The rear end of a small air cylinder has to be closed, and opened again for repairs. Distances run inward from the closure's outer face.

- The body's mouth is 13 mm in diameter and narrows over a 30 degree ramp, starting at 0.46 mm, to 12.5 mm.
- A 13 × 1 mm DIN 472 retaining ring lies against the outer face.
- An O-ring, 10.5 × 1 mm, must seal in the 12.5 mm part.
- The piston must stop at 3.3 mm, on a polyurethane washer 8 mm across and 1.5 mm thick that the closure holds.
- An air drilling enters the cylinder between 2.4 and 3.6 mm and must not be shut off.
- 8 bar, 800 a year.

At 8 bar the air pushes outward with 0.8 × 122.7 = 98 N, which the retaining ring carries. The plug itself is lightly loaded, so it is turned from 6061-T6.

It has to stay put when there is no pressure too. A rim of 12.9 mm, 0.4 mm thick, tapers at 30 degrees to the 12.4 mm body and lies between the ramp and the ring. No thread is needed. To open it, let all air out of the cylinder first, then take out the ring with pliers. The O-ring still holds the plug, whose smooth face gives no grip, so air blows it out through the drilling: hold a cloth over the mouth, point it away from people and raise the pressure slowly from zero. Each bar pushes with 0.1 × 122.7 = 12 N.

The O-ring's groove has a 10.85 mm floor and is 1.3 mm wide. The washer sits in a recess 0.9 mm deep, so it stands 0.6 mm proud of the 2.7 mm plug and stops the piston at 3.3 mm. The recess narrows from 8 to 7.6 mm at its mouth: the washer is pushed in past that lip and stays without glue. The plug covers only the first 0.3 mm of the air drilling.

The part in CadQuery (millimetres):

```python
"""Bore plug. Its rim lies between the body's first ramp and the retaining ring, and its face holds the rear bumper"""

import math
import cadquery as cq

BREAK = 0.15
RAMP = 30  # the rim's taper has the angle of the ramp in the body's mouth
ORING_ROOM = 1.3
ORING_GAP = 0.825
MOUTH_D = 13
PLUG_SEAT_D = 12.5
PLUG_L = 2.7
PLUG_RIM_L = 0.4
PLUG_LAND = 0.9
PLUG_PLAY = 0.1
REAR_BUMPER_D = 8
RECESS_DEPTH, RECESS_LIP = 0.9, 0.2  # a dovetail holds the rear bumper


def ramp_length(rise, angle=RAMP):
    return rise / math.tan(math.radians(angle))


PLUG_RIM_D, PLUG_D, PLUG_GROOVE_D = MOUTH_D - PLUG_PLAY, PLUG_SEAT_D - PLUG_PLAY, PLUG_SEAT_D - 2 * ORING_GAP
PLUG_TAPER = ramp_length((PLUG_RIM_D - PLUG_D) / 2)

# Half section: radius, height
profile = [
    (0, 0),
    (PLUG_RIM_D / 2 - BREAK, 0),
    (PLUG_RIM_D / 2, BREAK),
    (PLUG_RIM_D / 2, PLUG_RIM_L),
    (PLUG_D / 2, PLUG_RIM_L + PLUG_TAPER),
    (PLUG_D / 2, PLUG_LAND),
    (PLUG_GROOVE_D / 2, PLUG_LAND),
    (PLUG_GROOVE_D / 2, PLUG_LAND + ORING_ROOM),
    (PLUG_D / 2, PLUG_LAND + ORING_ROOM),
    (PLUG_D / 2, PLUG_L - BREAK),
    (PLUG_D / 2 - BREAK, PLUG_L),
    (REAR_BUMPER_D / 2 - RECESS_LIP, PLUG_L),
    (REAR_BUMPER_D / 2, PLUG_L - RECESS_DEPTH),
    (0, PLUG_L - RECESS_DEPTH),
]

result = cq.Workplane("XZ").polyline(profile).close().revolve(360, (0, 0), (0, 1))
```
